Needed 1,500 times a year, this cover closes the vane motor of a small gripper and also bolts it to a robot; depths run down from its top mounting face. The tool plate has a 12 mm centring bore and three M3 screws on a 29 mm circle, while the lower housing, 35.5 mm across, meets it at 10 mm with a 26 mm bore 1.5 mm deep and three M3 threads on a 30.5 mm circle. Inside are a 24 mm chamber with its ceiling at 5 mm, an 8 mm bearing that reaches from 2.1 mm below the face to 0.4 mm above it, an O-ring in an 8.6 mm bore and a 5 mm post 8.5 mm off the axis, toward one of the lower housing's three threads, and up to 3.35 mm from the face; two M3 air fittings feed the two sides of the post at up to 0.6 MPa, slowly enough to soften the end of each stroke.

The bearing stands higher than the mounting face, so I put it inside the centring boss. The boss is 12 mm across and 1.5 mm high, and 0.8 mm of metal is left over the bearing's relief.

The body is turned from 6061 bar, milled from both ends and anodised. Its spigot centres it on the lower housing, and the spigot's end seats metal to metal; the rims stay 0.1 mm apart, so that the bolts' force goes to that narrow seat, and flange sealant fills the gap to make the joint airtight.

Both screw circles are nearly the same size, so the two sets alternate every 60°. The housing bolts sit in open counterbores 4.2 mm deep, which sinks a 3 mm head 1.2 mm below the tool plate.

The ports lie 25° either side of the post, on 7 mm spot faces. Each M3 thread ends short of the chamber, and a 0.5 mm hole goes the rest of the way as a fixed throttle.

The part in build123d (millimetres):

```python
"""Upper body. Upper half of the vane chamber, with the ports and the top mounting face. Origin: middle of that face."""

import math
from build123d import *

JAW_Z = 2                       # the fingers' jaw face
TOP_Z = JAW_Z + 41.5            # top mounting face
JOINT_Z = TOP_Z - 10            # between the two housings
M3 = (3, 0.5, 2.5)
DRILL_POINT = 140
EDGE = 0.2                      # broken edges
LEAD = 0.3                      # lead-in chamfers
CHAMBER_D, CHAMBER_H, CHAMBER_R = 24, 12.7, 1.5
CHAMBER_Z = TOP_Z - 5 - CHAMBER_H / 2               # its middle
MOUTH_EASE = 0.05               # eases each half's mouth for the seals, by less than their squeeze
SPIGOT_D, SPIGOT_H, SPIGOT_PLAY, SPIGOT_EDGE = 26, 1.5, 0.02, 0.15      # its end seats dry, and shuts the seam that the vane's seal runs across
JOINT_GAP = 0.1
SEAL_BORE = 8.6
BEARING_OD = 8
BEARING_W = 2.5
BEARING_SPAN = 18.5             # between the bearings' inner faces
BEARING_PROUD = 0.1             # each bearing stands this far into its seal bore
END_PLAY = 0.1                  # over the upper bearing
RELIEF_D, RELIEF_H = 6.6, 0.2   # clears the inner rings
STOPPER_D = 5
STOPPER_AT = 8.5
POCKET_DEPTH = 1.75
BODY_D = 35.5
BODY_CHAMFER = 0.5
BOSS_D, BOSS_H = 12, 1.5        # centring boss for the robot's tool plate
MOUNT_PCD, MOUNT_DEPTH, MOUNT_SINK = 29, 6, 3.4     # 3 x M3 to the tool plate
MOUNT_ANGLES = (30, 150, 270)
BOLT_PCD = 30.5
BOLT_HOLE = 3.4
BOLT_ANGLES = (90, 210, 330)
NOTCH_W, NOTCH_DEPTH = 6, 4.2   # open counterbores
PORT_ANGLES = (65, 115)
PORT_DROP, PORT_FACE_D, PORT_FACE_AT = 5, 7, 17.2   # spot faces
PORT_THREAD, PORT_DRILL = 3.8, 4.6                  # M3 x 0.5 air port, ISO 16030
THROTTLE_D, THROTTLE_DROP, THROTTLE_DEPTH = 0.5, 0.8, 5.7
UP = (Align.CENTER, Align.CENTER, Align.MIN)


def polar(radius, angle):
    return radius * math.cos(math.radians(angle)), radius * math.sin(math.radians(angle))


def point_height(d, angle=DRILL_POINT):
    """How far a drill's tip runs ahead of its full diameter."""
    return d / 2 / math.tan(math.radians(angle / 2))


def outline(points, plane=Plane.XZ):
    """A sketch through corners (u, v) or (u, v, radius); on XZ it is half a section to revolve."""
    with BuildSketch(plane) as sketch:
        Polygon(*[p[:2] for p in points], align=None)
        for u, v, radius in (p for p in points if len(p) == 3):
            fillet(sketch.vertices().sort_by_distance((u, v, 0))[0], radius)
    return sketch.sketch


def blind_hole(d, depth, drill_d, drill_depth, sink, angle=DRILL_POINT):
    """What a blind tapped or reamed hole takes away, from z = 0 down: countersink, full size, drilling, point."""
    with BuildPart() as hole:
        revolve(outline([(0, 0), (sink / 2, 0), (d / 2, (d - sink) / 2), (d / 2, -depth), (drill_d / 2, -depth),
                         (drill_d / 2, -drill_depth), (0, -drill_depth - point_height(drill_d, angle))]), Axis.Z)
    return hole.part


def tapped_hole(thread, depth, drill_depth, sink=None, angle=DRILL_POINT):
    d, _, drill_d = thread
    return blind_hole(d, depth, drill_d, drill_depth, sink or d + 2 * EDGE, angle)


def drilling(d, depth, angle=DRILL_POINT):
    """What a plain drill takes away, from z = 1 down."""
    with BuildPart() as hole:
        revolve(outline([(0, 1), (d / 2, 1), (d / 2, -depth), (0, -depth - point_height(d, angle))]), Axis.Z)
    return hole.part


def radial(angle, radius, z):
    """A plane on a round wall: z points outward, x runs level and clockwise."""
    return Plane((*polar(radius, angle), z), x_dir=(*polar(1, angle - 90), 0), z_dir=(*polar(1, angle), 0))


def motor_bore(middle, way, floor):
    """One housing's half of the vane chamber, seal bore and bearing seat, inward from the chamber's mouth.
    way: 1 in the upper body, -1 in the lower housing; floor: the play over the bearing."""
    end, step = CHAMBER_H / 2, BEARING_SPAN / 2 + BEARING_PROUD
    seat = BEARING_SPAN / 2 + BEARING_W + floor
    mouth = way * (JOINT_Z - SPIGOT_H - CHAMBER_Z)
    corners = [(CHAMBER_D / 2 + MOUTH_EASE, mouth), (CHAMBER_D / 2, mouth + LEAD),
               (CHAMBER_D / 2, end, CHAMBER_R), (SEAL_BORE / 2 + LEAD, end), (SEAL_BORE / 2, end + LEAD),
               (SEAL_BORE / 2, step), (BEARING_OD / 2, step + (SEAL_BORE - BEARING_OD) / 2),
               (BEARING_OD / 2, seat), (RELIEF_D / 2, seat), (RELIEF_D / 2, seat + RELIEF_H)]
    return [(r, middle + way * z, *rest) for r, z, *rest in corners]


UPPER_RIM = JOINT_Z + JOINT_GAP - TOP_Z
UPPER_END = JOINT_Z - SPIGOT_H - TOP_Z
UPPER_OUTSIDE = [(BOSS_D / 2 - EDGE, BOSS_H), (BOSS_D / 2, BOSS_H - EDGE), (BOSS_D / 2, 0),
                 (BODY_D / 2 - BODY_CHAMFER, 0), (BODY_D / 2, -BODY_CHAMFER)]
UPPER_SPIGOT = [((SPIGOT_D - SPIGOT_PLAY) / 2 - SPIGOT_EDGE, UPPER_END), ((SPIGOT_D - SPIGOT_PLAY) / 2, UPPER_END + SPIGOT_EDGE),
                ((SPIGOT_D - SPIGOT_PLAY) / 2, UPPER_RIM), (BODY_D / 2 - JOINT_GAP, UPPER_RIM), (BODY_D / 2, UPPER_RIM + JOINT_GAP)]
UPPER_BORE = motor_bore(CHAMBER_Z - TOP_Z, 1, END_PLAY)

with BuildPart() as body:
    revolve(outline([(0, BOSS_H), *UPPER_OUTSIDE, *UPPER_SPIGOT[::-1], *UPPER_BORE, (0, UPPER_BORE[-1][1])]), Axis.Z)
    # open counterbores and bolt holes
    with BuildSketch():
        with PolarLocations((BOLT_PCD + NOTCH_W) / 2, 3, BOLT_ANGLES[0]):
            SlotCenterToCenter(NOTCH_W, NOTCH_W)
    extrude(amount=-NOTCH_DEPTH, mode=Mode.SUBTRACT)
    with PolarLocations(BOLT_PCD / 2, 3, BOLT_ANGLES[0]):
        Hole(BOLT_HOLE / 2)
    # mounting threads, drilled through
    mount = tapped_hole(M3, MOUNT_DEPTH, 1 - UPPER_END, MOUNT_SINK)
    with PolarLocations(MOUNT_PCD / 2, 3, MOUNT_ANGLES[0]):
        add(mount, mode=Mode.SUBTRACT)
    # ports: spot face, flat-bottomed thread, and a throttle to each side of the stopper
    port, throttle = tapped_hole(M3, PORT_THREAD, PORT_DRILL, angle=180), drilling(THROTTLE_D, THROTTLE_DEPTH)
    with Locations(*[radial(a, PORT_FACE_AT, -PORT_DROP) for a in PORT_ANGLES]):
        Cylinder(PORT_FACE_D / 2, 1, align=UP, mode=Mode.SUBTRACT)
        add(port, mode=Mode.SUBTRACT)
    with Locations(*[radial(a, PORT_FACE_AT, -PORT_DROP - THROTTLE_DROP) for a in PORT_ANGLES]):
        add(throttle, mode=Mode.SUBTRACT)
    # stopper pocket
    with Locations((0, STOPPER_AT, CHAMBER_Z - TOP_Z)):
        Cylinder(STOPPER_D / 2, CHAMBER_H / 2 + POCKET_DEPTH, align=UP, mode=Mode.SUBTRACT)

result = body.part
```
